The iron of a squirrel-cage rotor, turning at up to 1,800 rpm inside a four-pole stator.

- Stator: bore 54 mm, 50 mm long, with 24 evenly spaced slots that open to the bore. The air gap is to be 0.3 mm. Cogging and noise against those slots should be low.
- Shaft: seat 20.03 ±0.0065 mm, with a 21 mm collar that locates the core's front end. The core must pass 2.4 N m to it.
- Conductors: aluminium bars are cast through the core from end to end and joined by rings outside it. Molten metal must not escape at the outside, and the bars must not fly out.
- Outside and bore can be finished after casting.

The plan is 20,000 a year.

Like the stator, the rotor carries changing flux, so it is stacked from 0.5 mm M400-50A sheets, punched and interlocked. They can come from the discs left over from the stator's bore.

There are 18 slots against the stator's 24. The stack is twisted by 15°, one stator slot pitch, so no bar passes a whole stator slot at once.

Each slot tapers from 4.2 mm wide near its rounded outer end to 1.8 mm at radius 16.5 mm, which leaves rotor teeth about 4 mm wide. A bridge closes the slot at the outside; it keeps the melt in and holds the bar, and is 0.45 mm thick once the outside is finished. A thicker bridge would let more flux leak past the bars.

The outside is finished to 53.4 mm for the 0.3 mm gap, and the bore to 20 ±0.0065 mm. Shrunk on hot, it is 0.017 to 0.043 mm tight on the shaft, so no key is needed.

The part in CadQuery (millimetres):

```python
"""Rotor core."""

import cadquery as cq

STACK_L = 50
BORE_D = 54
AIR_GAP = 0.3
BARS = 18
SKEW = 15
BRIDGE = 0.45
ROTOR_BORE = 20
RING_IN_R = 15


def rotor_bars():
    top = BORE_D / 2 - AIR_GAP - BRIDGE
    bar = (
        cq.Sketch()
        .polygon(
            [
                (RING_IN_R + 1.5, -0.9),
                (top, -2.4),
                (top, 2.4),
                (RING_IN_R + 1.5, 0.9),
                (RING_IN_R + 1.5, -0.9),
            ]
        )
        .vertices(">X")
        .fillet(1.8)
    )
    skewed = cq.Workplane("XY").placeSketch(bar).twistExtrude(STACK_L, SKEW).val()
    return (
        cq.Workplane("XY")
        .polarArray(0, 0, 360, BARS)
        .eachpoint(lambda place: skewed.moved(place))
    )


outside = BORE_D - 2 * AIR_GAP
bore = ROTOR_BORE

core = (
    cq.Workplane("XY")
    .circle(outside / 2)
    .circle(bore / 2)
    .extrude(STACK_L)
    .cut(rotor_bars())
)

result = core
```
